When only a short end of meat is left on the saw's carriage, this part holds it against the thickness gauge so that the hand stays away from the blade. It rides on the carriage's upright fence, a 2.5 mm stainless sheet standing 59 mm above the deck and 388 mm long, and slides toward the blade until a tab at the fence's end stops it. The meat lies on the inner side of the fence, up to about 180 mm from it. The operator pushes with up to 150 N. It must lift off without tools, and it is washed daily. Yearly need: 800.

The part needs a broad face and a long guide in one piece, which suits a sand casting in A356 with drafted sides. Only the groove is machined, with a disc cutter.

The groove is 3.5 mm wide on a 2.5 mm fence, so fat does not jam it. Guide length then controls the wobble: over 132 mm, 1 mm of play moves the plate's far end by 184 / 132 = 1.4 mm either way. The groove is open below, so the pusher simply lifts off.

The plate reaches 184 mm inward and down to the deck, so thin ends cannot slip under it. It stands 68 mm above the fence. Its meat side is flat; the other side is hollowed to 6 mm, with a 9 mm rim. With 150 N at mid-plate, the section beside the shoe sees 12.6 N m / 762 mm³ = 17 MPa, leaving out the rim. Outside the fence the plate's lower edge is raised above the shoe's.

The part in FreeCAD (millimetres):

```python
"""Pusher."""

import math

import FreeCAD as App
import Part
from FreeCAD import Vector

DRAFT = 1.5
FENCE_H = 59
PUSHER_X = (-184, 48)
PUSHER_TOP = 68
PUSHER_T = 6
SHOE = (28, -28, 10)
SHOE_L = 132
GROOVE = 3.5
SHOE_LIP = 2.5


def section(points, radii, y, inset):
    """Closed wire at y through anticlockwise (x, z) points, its sides moved in by inset."""
    points = [Vector(x, y, z) for x, z in points]
    corners = []
    for i, (point, radius) in enumerate(zip(points, radii)):
        before = (point - points[i - 1]).normalize()
        after = (points (i + 1) if False else points[(i + 1) % len(points)] - point).normalize()
        n1, n2 = before.cross(Vector(0, 1, 0)), after.cross(Vector(0, 1, 0))
        miter = (n1 + n2) * (1 / (1 + n1.dot(n2)))
        if radius:
            # negative radii turn around the inside corners
            r = math.copysign(radius, n1.dot(after))
            center = point + miter * r
            middle = (n1 + n2).normalize()
            corners.append([center - n * (r - inset) for n in (n1, middle, n2)])
        else:
            corners.append([point + miter * inset])

    edges = []
    for i, corner in enumerate(corners):
        edges.append(Part.LineSegment(corners[i - 1][-1], corner[0]).toShape())
        if len(corner) == 3:
            edges.append(Part.Arc(*corner).toShape())
    return Part.Wire(edges)


def tapered(points, radii, y, depth, taper):
    """Solid from y towards -y that narrows by the taper angle."""
    inset = depth * math.tan(math.radians(taper))
    back = section(points, radii, y, 0)
    front = section(points, radii, y - depth, inset)
    return Part.makeLoft([back, front], True, True)


def pusher_casting():
    """The origin lies in the roof of the groove, on the plate's flat meat side."""
    (left, right), (w, low, high) = PUSHER_X, SHOE

    points = [
        (left, -FENCE_H), (-12, -FENCE_H), (-5, low), (w / 2 + 1, low),
        (w / 2 + 1, -7), (right, -7), (right, PUSHER_TOP), (left, PUSHER_TOP),
    ]
    radii = [0 if -20 < x < 20 else 12 for x, z in points]

    # the draft keeps the inside corners of the outline sharp
    plate = tapered(points, radii, 0, PUSHER_T + 4, 2 * DRAFT)

    field = [
        (left + 9, 9 - FENCE_H), (-21, 9 - FENCE_H), (-21, 2),
        (right - 9, 2), (right - 9, PUSHER_TOP - 9), (left + 9, PUSHER_TOP - 9),
    ]
    pocket = tapered(field, [5] * len(field), -PUSHER_T, 4, -30)

    casting = plate.cut(pocket).removeSplitter()
    edges = [e for e in casting.Edges if e.BoundBox.YLength < 0.1 and e.BoundBox.YMax < -1]
    casting = casting.makeFillet(3, edges)

    side = [(w / 2, low), (w / 2, high - 11), (w / 2 + SHOE_LIP, high - 7), (w / 2 + SHOE_LIP, high)]
    profile = side + [(-x, z) for x, z in side[::-1]]
    shoe = tapered(profile, [3] * len(profile), 0, SHOE_L, 1)
    return casting.fuse(shoe).removeSplitter()


groove = Part.makeBox(GROOVE, SHOE_L, FENCE_H, Vector(-GROOVE / 2, -SHOE_L, -FENCE_H))

result = pusher_casting().cut(groove).removeSplitter()
Part.show(result)
```
